Design the frame that carries the window pane of a built-in fireplace and is lifted out every two weeks for cleaning.

- Pane: 1680 x 423 x 6 mm, 10.7 kg, ground edges, bonded by its front face with tape 19 mm wide and 2 mm thick. Glass must not touch metal.
- The frame stands centrally in a collar measuring 1721 x 464 mm inside. Mounting tabs welded to its top and bottom edges need 13 mm there, and the same gap is wanted at the sides.
- From the frame's front face to the wall behind it: 26 mm.
- Clear view at least 1,450 x 330 mm; tape and glass edges hidden from the room.
- Frame and pane together 15 kg at most.
- Warm, damp air behind, a living room in front.
- Yearly need: 200.

The collar and the 13 mm gaps set the outside at 1695 x 438 mm. I make the frame from one sheet of 2 mm S235, laser cut, with four edges bent back, and powder coat it after the tabs are welded on.

The window is cut to 1638 x 381 mm, which leaves a 28.5 mm border all round. The pane laps 21 mm behind it, so the 19 mm tape stays 2 mm back from the visible edge.

The bent edges make the frame 14 mm deep. Tape and glass end 10 mm behind the front face, so the edges cover the glass from the side, and they stiffen the long thin borders. Inside them the pane has 5.5 mm of room on every side. The bends stop 6 mm short of each corner so that they do not collide.

The frame weighs about 2.6 kg, which brings it with pane and tape to about 13.4 kg.

The model, in CadQuery:

```python
"""Glass frame, lying on its front face: z = 0 is the side to the room, and z points to the wall behind."""

import cadquery as cq

SHEET = 2
COLLAR_L = 1727
COLLAR_H = 470
VIEW_L, VIEW_H, FRAME_GAP, FRAME_D = 1638, 381, 16, 14
FRAME_L = COLLAR_L - 2 * FRAME_GAP
FRAME_H = COLLAR_H - 2 * FRAME_GAP
UP = (True, True, False)


def channel(span, run):
    """A sheet bent up along two sides, span wide over the bends and run long in Y."""
    inside = (
        cq.Workplane("XY", origin=(0, 0, SHEET))
        .box(span - 2 * SHEET, run, FRAME_D, centered=UP)
        .edges("|Y and <Z")
        .fillet(SHEET)
    )
    return (
        cq.Workplane("XY")
        .box(span, run, FRAME_D, centered=UP)
        .edges("|Y and <Z")
        .fillet(2 * SHEET)
        .cut(inside)
    )


ends = channel(FRAME_L, FRAME_H - 6 * SHEET)
sides = channel(FRAME_H, FRAME_L - 6 * SHEET).rotate((0, 0, 0), (0, 0, 1), 90)
view = cq.Workplane("XY").box(VIEW_L, VIEW_H, SHEET, centered=UP)

result = ends.union(sides).cut(view)
```
